In a toy robot's legs, a link inside each thigh keeps the foot level. Both links hang from the pelvis on a common axis, and this part is that axis.

Distances are from the robot's middle plane, the same on both sides.

- The ABS pelvis offers bores of 2.97 mm from 10.5 to 17 mm. Further out they widen to 3.1 mm and end at 24.2 mm.
- Each link has an eye with a 3.12 mm bore, 5.8 mm wide, centred at 27.3 mm. It swings ±12° at every step and must run freely.
- The thigh's outer half begins at 30.5 mm.
- Worst load: 170 N on one link, square to the axis, from a child's pull on a foot.
- It is fitted endwise from one side and must not creep out. Its ends show at full stride, indoors, in damp hands.
- 100,000 a year.

One pin right through is stiffer than two short ones in plastic, and it lines up both links by itself. I make it 3 mm in diameter and 60 mm long, so each end stops 0.5 mm short of the thigh's outer half and fills nearly all of the link's eye.

If the widened part of the bore gives no support, 170 N acts 10.3 mm beyond the grip. That is 1,750 N·mm on a section of 2.65 mm³, or 660 MPa. Soft wire would take a set, so I choose bolt steel, hardened and tempered to the strength of class 10.9, which yields at 900 MPa or more. Class 8.8, at 640 MPa, would not do.

The shape is only a cut wire with a 0.4 mm chamfer coined on each end, which suits a heading machine and leads the pin into the bores. It is knurled where the pelvis grips and smooth under the links. The leading knurl has to pass the near bore, which costs some grip there. Zinc plating keeps the visible ends from rusting.

The model, in CadQuery:

```python
"""Upper link pin."""

import cadquery as cq

LINK_PIN_D = 3
LINK_ROD_L = 60
LINK_ROD_LEAD = 0.4


def wire_pin(diameter, length, lead=0.2):
    return (
        cq.Workplane("XY")
        .circle(diameter / 2)
        .extrude(length)
        .edges("%CIRCLE")
        .chamfer(lead)
    )


def make_upper_link_pin():
    """Along z from one end; the robot's middle plane lies at z = 30. The knurls, 10.5 to 17 mm from that plane on both sides, are not modelled."""
    return wire_pin(LINK_PIN_D, LINK_ROD_L, LINK_ROD_LEAD)


result = make_upper_link_pin()
```
